- The post joins a gimbal's suspended circuit board to the rotor of its roll motor. 1,500 are needed a year.
- Datum: the motor's axis and its mounting face.
- Rotor: 27.94 mm diameter from 4 to 12.3 mm behind that face, with a 28.54 mm collar from 7.5 to 9.5 mm. It goes in mounting face first; the leading end is 27.7 mm across. A pull towards the mounting face must end on the post. Retaining compound on the collar holds the rotor against turning and against a push the other way.
- Board: 1.6 mm thick, its face 46.5 mm from the axis. Two 2.2 mm holes, 18 mm apart, lie 7.5 mm behind the mounting face.
- Room on the board: 35 mm wide.
- A cable bundle runs down the back and must be tied about 24 mm from the axis.
- Landing load: 12.3 N along the post, acting 37 mm in front of the mounting face.
- Outdoors, dry.

The load acts 44.5 mm ahead of the post's middle, so it bends the post with 547 N mm across its thin direction. Aluminium 6061-T6, 4 mm thick, is ample: even across the windows, where 9 mm of width is left, the stress is 547/24 = 23 MPa. The ring is slimmer: beside the seat its two sides are 1.2 mm thick. If they took the whole moment without help from the rotor, the stress would be 547/6.4 = 85 MPa, about a third of the yield strength. The thickness really serves the M2 threads in the foot's edge, which keep 1 mm of metal on each side.

The outline and windows are milled from sheet, and the edge holes are tapped in a jig. The ring is 31 mm outside and 28 mm inside. A 28.6 mm seat, 2 mm deep, takes the collar, and its shoulder stops the pull.

The foot widens from 21 to 26 mm, which leaves 3 mm of metal outside each screw hole. Between the two 6 mm windows stands a 4.5 mm rib, and a cable tie goes round it. The threads are 5.4 mm deep, enough for the 4.4 mm of an M2 x 6 screw that passes the board.

The model, in CadQuery:

```python
"""Roll post.

The origin is on the motor's axis, in the post's front face, 5.5 mm behind the mounting face.
x runs towards the board, z towards the back.
"""

import math
import cadquery as cq

DAMPER_FLANGE, DAMPER_GAP = 1.7, 6.2
AIRFRAME_T, BOARD_T = 1.5, 1.6
BOARD_Z = DAMPER_FLANGE + AIRFRAME_T + DAMPER_GAP  # the parts side
BOARD_TOP = BOARD_Z + BOARD_T
ROLL_Z = 57.5
ROLL_MOTOR_X = 15  # mounting face of the roll stator
M2 = 2
M2_CORE = 1.6
POST_TAP, POST_DRILL = 5.4, 6.6
MOTOR_D = 28
COLLAR_SEAT_D = 28.6
COLLAR_Z = 7.5
ARM_T, EYE_D, STEM_W, EDGE_BREAK, LINK_CHAMFER = 4, 31, 21, 0.3, 0.2
RIB_W, WINDOW_W = 4.5, 6
POST_X, POST_H = 20.5, ROLL_Z - BOARD_TOP
POST_FOOT_W, POST_FOOT_H, POST_KNEE_W, POST_KNEE_H, POST_STEM_H = 26, 8.8, 23.2, 10.3, 13
POST_WINDOW, POST_SCREW_PITCH = (17, 32.5), 18
POST_SHOULDER = ROLL_MOTOR_X + COLLAR_Z - POST_X


def pair(pitch):
    return (-pitch / 2, pitch / 2)


def both_sides(half):
    """A closed outline from its half above the x axis."""
    return [(x, -y) for x, y in half] + half[::-1]


def at_eye_corner(edge):
    center = edge.Center()
    return abs(math.hypot(center.x, center.y) - EYE_D / 2) < 1e-4 and abs(center.y) > 1


def eye(half):
    """A motor ring at the origin, on a stem along +x."""
    stem = cq.Workplane("XY").polyline(both_sides([(0, STEM_W / 2), *half])).close().extrude(ARM_T)
    return (
        cq.Workplane("XY")
        .circle(EYE_D / 2)
        .extrude(ARM_T)
        .union(stem)
        .edges("|Z")
        .filter(at_eye_corner)
        .fillet(2.5)
    )


def eye_windows(start, end):
    return (
        cq.Workplane("XY")
        .pushPoints([((start + end) / 2, y) for y in pair(RIB_W + WINDOW_W)])
        .slot2D(end - start, WINDOW_W)
        .extrude(ARM_T)
    )


def edge_hole(tap, drill):
    """A blind M2 hole that enters at the origin and runs along -z."""
    point = M2_CORE / 2 / math.tan(math.radians(70))
    return (
        cq.Workplane("XZ")
        .polyline([(0, 0), (0, -drill - point), (M2_CORE / 2, -drill), (M2_CORE / 2, -tap), (M2 / 2, -tap), (M2 / 2, 0)])
        .close()
        .revolve(360, (0, 0), (0, 1))
    )


link = (
    eye([(POST_H - POST_STEM_H, STEM_W / 2), (POST_H - POST_KNEE_H, POST_KNEE_W / 2),
         (POST_H - POST_FOOT_H, POST_FOOT_W / 2), (POST_H, POST_FOOT_W / 2)])
    .cut(eye_windows(*POST_WINDOW))
    .faces(">Z")
    .edges()
    .chamfer(LINK_CHAMFER)
)
link = (
    link.faces(">Z")
    .workplane(origin=(0, 0, ARM_T))
    .cboreHole(MOTOR_D, COLLAR_SEAT_D, ARM_T - POST_SHOULDER)
)
link = (
    link.faces(">Z")
    .edges("%CIRCLE")
    .filter(lambda e: abs(e.radius() - COLLAR_SEAT_D / 2) < 1e-4)
    .chamfer(EDGE_BREAK)
)

screw_hole = edge_hole(POST_TAP, POST_DRILL).rotate((0, 0, 0), (0, 1, 0), 90)
for y in pair(POST_SCREW_PITCH):
    link = link.cut(screw_hole.translate((POST_H, y, ARM_T / 2)))

result = link
```
